- Carries the three power and data sockets of a robot, which face down into the cabinet below it.
- It lies on a 10 mm steel plate, over a window of 150 by 46 mm. Datum: the window's middle.
- M5 threads in the plate at (±85, ±22).
- Sockets: M20 × 1 thread, 25 mm flange below, lock nut above, 26 mm across flats and 4 mm high. The thread is 10 mm long. The part below the panel is 9 mm deep and must not come out under the plate.
- Fitters plug in blind from below, with up to 100 N upward.
- Indoors, under the robot's skin; 60 a year.

This is a flat piece with seven holes, so it is laser-cut from galvanised sheet and needs no further work.

The outline, 190 by 66 mm, laps over the window by 20 mm at the ends and 10 mm along the sides. It lies on top of the plate, so the sockets hang inside the plate's 10 mm and end 1 mm short of its underside.

The three 20.3 mm holes stand 45 mm apart. That leaves about 15 mm between neighbouring nuts for a spanner, and 20 mm between the flanges.

A plug pushes the panel up against its four screws. At the middle, 100 N × 170 / 4 = 4,250 N mm acts on 45.7 mm of sheet beside the hole. With 3 mm thickness that is 62 MPa, well within mild sheet. The M20 thread still has room for its nut.

The model, in FreeCAD:

```python
"""Socket panel. z points up from the steel plate's underside, so the panel lies from z = 10 to 13; the window's middle is at x = 0, y = 90."""

import FreeCAD as App
import Part
from FreeCAD import Vector

STAND_THICK = 10
SHEET = 3
PANEL, PANEL_Y, PANEL_SCREWS, PANEL_SOCKETS, PANEL_SOCKET = (190, 66), 90, (85, 22), (-45, 0, 45), 20

CLEARANCE = {2: 2.4, 2.5: 2.9, 3: 3.4, 4: 4.5, 5: 5.5, 6: 6.6, 8: 9, 10: 11}


def corners(half_x, half_y, y=0, z=0):
    return [Vector(a * half_x, y + b * half_y, z) for a in (-1, 1) for b in (-1, 1)]


PANEL_FEET = corners(*PANEL_SCREWS, PANEL_Y, STAND_THICK - 1)


def foot_holes_over(spots):
    return [Part.makeCylinder(CLEARANCE[5] / 2, SHEET + 2, p) for p in spots]


def panel_holes():
    return foot_holes_over(PANEL_FEET) + [
        Part.makeCylinder((PANEL_SOCKET + 0.3) / 2, SHEET + 2, Vector(x, PANEL_Y, STAND_THICK - 1))
        for x in PANEL_SOCKETS
    ]


size = PANEL
y = PANEL_Y
z = STAND_THICK
thick = SHEET
corner = 6
bores = panel_holes()

plate = Part.makeBox(size[0], size[1], thick, Vector(-size[0] / 2, y - size[1] / 2, z))
upright = [e for e in plate.Edges if e.BoundBox.ZLength > thick / 2]
plate = plate.makeFillet(corner, upright)

result = plate.cut(bores)
Part.show(result)
```
